In a robot's column, cables hang in a loop beside a carriage that rises and falls by 250 mm. This part holds the loop's moving end. Datum: the column's axis, x forward, y sideways, z from the arm's underside.

- It mounts on an upright plate whose outer face lies at y 31, with M3 threads at x 49, z 8 and 18.
- The cables, a bundle up to 6 mm thick, stand upright at x 38, y 60, around z 13. They must not slip or rub.
- The column's cover moves past: its inner faces lie at y 66.5 and x 58.5.
- The load is the loop's weight and its tug, a few newtons at 80 mm/s.
- A second one sits mirrored on the column's other side, so 300 a year are needed.

The load is a few newtons, so the task is to reach 29 mm sideways from the plate in little room. A strip of 1.5 mm galvanised steel with one bend does that, laser-cut and bent.

One leg lies on the plate with two M3 holes. The other stands out to y 63, which leaves 3.5 mm to the cover. Its face is at x 41, so a 6 mm bundle centred at x 38 lies flat against it. A 3.4 mm hole, 4.5 mm inward of the bundle's middle, takes a cable tie that goes round bundle and edge. Its strap, 1 mm thick, leaves 2.5 mm to the cover. Its head, about 3.5 mm high, would scrape there, so it goes behind the leg, on the side away from the cables.

The strip is 20 mm high, with the screw holes 5 mm above and below its middle and the tie's hole on it. Turned over, the same piece fits the other side, so there is no left and right version. The bend's inside radius is one sheet thickness.

The laser leaves the standing leg's top and bottom edges sharp. The loop hangs below, so its cables work against the lower edge at each stroke; above the tie they only ride along with the carriage. Turned over, the piece has its other edge below, so both are rounded to 0.5 mm on the cables' side. This is done on the flat blank, along the strip's whole length; the rounded side then goes to the outside of the bend.

The part in build123d (millimetres):

```python
"""Cable bracket. Stands on the upright plate (the cheek), and takes the moving end of a cable loop; z = 0 is half its height, which is z 13 in the brief."""

from build123d import *

SHEET = 1.5
CLEAR = {3: 3.4, 4: 4.5, 5: 5.5, 6: 6.6}  # clearance holes by thread
NUT_BOSS_X = 26
LOOP_R = 38
LOOP_TIE, LOOP_BRACKET_Z, LOOP_BRACKET_SCREWS = 60, (3, 23), [(49, 8), (49, 18)]  # from the column's axis and the arm's underside
CHEEK_T = 5
UP = (0, 0, 1)
RIGHT = (1, 0, 0)
BACK = (0, 1, 0)
CUT = Mode.SUBTRACT


def middle(span):
    return (span[0] + span[1]) / 2


def facing(point, way):
    """The place at a point whose z axis points that way."""
    return Plane(origin=point, z_dir=way).location


def section_plane(axis, at):
    """The sketch plane across an axis: (y, z) across X, (x, z) across Y, (x, y) across Z."""
    return {"X": Plane.YZ.offset(at), "Y": Plane.XZ.offset(-at), "Z": Plane.XY.offset(at)}[axis]


def push(sketch, axis, span, mode=Mode.ADD):
    """Extrudes a sketch along an axis, over a span."""
    extrude(section_plane(axis, span[0]) * sketch, amount=span[1] - span[0], dir={"X": RIGHT, "Y": BACK, "Z": UP}[axis], mode=mode)


def rods(d, points, way, length, mode=Mode.ADD):
    with Locations(*[facing(p, way) for p in points]):
        Cylinder(d / 2, length, align=(Align.CENTER, Align.CENTER, Align.MIN), mode=mode)


def holes(d, points, way, depth):
    rods(d, points, way, depth, CUT)


def fold(path, t, axis, span, r=None):
    """Sheet of thickness t along a mid-line, bent at the inside radius r (one thickness, if none is given)."""
    with BuildSketch(mode=Mode.PRIVATE) as section:
        with BuildLine():
            FilletPolyline(*path, radius=(r or t) + t / 2)
        trace(line_width=t)
    push(section.sketch, axis, span)


CHEEK_FACE = NUT_BOSS_X + CHEEK_T
TIE_HOLE = 4.5  # from the cables' middle

x, y, half = LOOP_R + 3 + SHEET / 2, CHEEK_FACE + SHEET / 2, (LOOP_BRACKET_Z[1] - LOOP_BRACKET_Z[0]) / 2
with BuildPart() as bracket:
    fold([(LOOP_BRACKET_SCREWS[0][0] + 5, y), (x, y), (x, LOOP_TIE + 3)], SHEET, "Z", (-half, half))
    holes(CLEAR[3], [(x, CHEEK_FACE, z - middle(LOOP_BRACKET_Z)) for x, z in LOOP_BRACKET_SCREWS], BACK, SHEET)
    holes(CLEAR[3], [(LOOP_R, LOOP_TIE - TIE_HOLE, 0)], RIGHT, 10)
    fillet(bracket.edges().filter_by(Axis.Y).group_by(Axis.X)[0], 0.5)  # the cables work against these edges; the rounding runs on round the bend, along the whole strip

result = bracket.part
```
